The bottom plate of a small quadcopter clamps four arm roots from below and carries the nose. Positions are in mm from the craft's centre, x right and y forward.

- M3 arm screws pass at (±21.8, ±17.3) and (±8.7, ±9.0).
- Two 2 mm dowels at (11.5, 1.2) and (-11.5, -1.2) must slip in.
- M2 posts stand at (±12, 26.7) and (±12, 59).
- Two upright camera plates have tabs 2 mm thick and 4 mm long, along y, at (±11.2, 35.5) and (±11.2, 50).
- With the craft empty, the arms' undersides are 4.5 mm above the ground. Washers 2.3 mm high hang below this plate and must then stay clear of it.
- Bending across the centre line x = 0 is 330 N mm at full thrust.
- Keep it light and cheap; 1,000 a year.

The ground sets the thickness: 4.5 - 2.3 leaves 2.2 mm, so I use 2 mm sheet and keep 0.2 mm clear.

Phenolic laminate is cheap and strong enough. Around the arm screws about 28 mm of width crosses the centre line, so the stress is 330 / (28 × 2² / 6) = 18 MPa, against about 100 MPa.

Nothing needs support behind the rear arm screws, so the plate ends there. Forward it narrows to a nose 30.6 mm wide, which leaves about 2 mm of material outside the front post holes. Windows along the nose remove mass. Their corners have radii of 1.1 mm or more, so a 2 mm router bit can cut them.

The camera slots are 2.1 mm wide for the 2 mm tabs. The dowel holes are also 2.1 mm, to slip on by hand. Arm screws get 3.2 mm holes and posts 2.2 mm.

The model, in CadQuery:

```python
"""Lower plate."""

import math
import cadquery as cq

MOTOR_X, MOTOR_Y = 82.5, 56
ARM_ANGLE = 32.5
CORNERS = [(1, -1), (1, 1), (-1, -1), (-1, 1)]
PLATE_T = 2
M2_CLEAR, M3_CLEAR = 2.2, 3.2
OUTER_BOLT = -72
INNER_BOLT = -87.5
DOWEL_SLIP_D = 2.1
DOWELS = [(11.5, 1.2), (-11.5, -1.2)]  # off the centre line, so that the part that holds the dowels goes in one way up only
STANDOFF_X, STANDOFF_END_Y, STANDOFF_MID_Y = 12, 59, 26.7
LOWER_HALF = [(0, -13, 4), (21.5, -23.6, 5), (28, -17.5, 5), (19, 0, 6), (28.2, 19.5, 5), (20, 25.5, 10), (15.3, 35, 25), (15.3, 61.4, 3), (0, 63, 30)]
LOWER_KITE = [(0, 38, 1.1), (5, 52.5, 2), (0, 57.5, 2)]
LOWER_SLANT = [(4.2, 28.5, 1.1), (8.2, 33, 1.5), (8.2, 45.5, 1.1), (4.2, 36, 1.5)]
LOWER_VENT = [(0, 15, 1.5), (5, 19.5, 1.5), (2.5, 24, 1.5)]
CAMERA_SLOT_X, CAMERA_SLOT_YS, CAMERA_SLOT_L, CAMERA_SLOT_W = 11.2, (35.5, 50), 5.6, 2.1  # tabs of 2 mm camera plates


def mirrored(half):
    """A whole outline from its half on the +x side."""
    return half + [(-x, y, r) for x, y, r in reversed(half) if x]


def outline(corners):
    """A closed wire through corners (x, y, radius)."""
    wire = cq.Wire.makePolygon([cq.Vector(x, y, 0) for x, y, _ in corners], close=True)
    for x, y, radius in corners:
        point = cq.Vector(x, y, 0)
        corner = min(wire.Vertices(), key=lambda v: (v.Center() - point).Length)
        wire = wire.fillet2D(radius, [corner])
    return wire


def both_sides(window):
    return [outline(window), outline([(-x, y, r) for x, y, r in window])]


def bolt_points(x):
    """Points at x along each arm, measured outward from the motor axis."""
    angle = math.radians(ARM_ANGLE)
    return [(sx * (MOTOR_X + x * math.cos(angle)), sy * (MOTOR_Y + x * math.sin(angle))) for sx, sy in CORNERS]


def standoff_points(*ys):
    return [(sx * STANDOFF_X, y) for y in ys for sx in (1, -1)]


windows = [outline(mirrored(LOWER_VENT)), outline(mirrored(LOWER_KITE)), *both_sides(LOWER_SLANT)]

plate = (
    cq.Workplane("XY")
    .newObject([outline(mirrored(LOWER_HALF)), *windows])
    .toPending()
    .extrude(PLATE_T)
    .faces(">Z")
    .workplane(origin=(0, 0, 0))
    .pushPoints([(sx * CAMERA_SLOT_X, y) for y in CAMERA_SLOT_YS for sx in (1, -1)])
    .slot2D(CAMERA_SLOT_L, CAMERA_SLOT_W, 90)
    .cutThruAll()
    .pushPoints(bolt_points(OUTER_BOLT) + bolt_points(INNER_BOLT))
    .hole(M3_CLEAR)
    .pushPoints(standoff_points(STANDOFF_END_Y, STANDOFF_MID_Y))
    .hole(M2_CLEAR)
    .pushPoints(DOWELS)
    .hole(DOWEL_SLIP_D)
)

result = plate
```
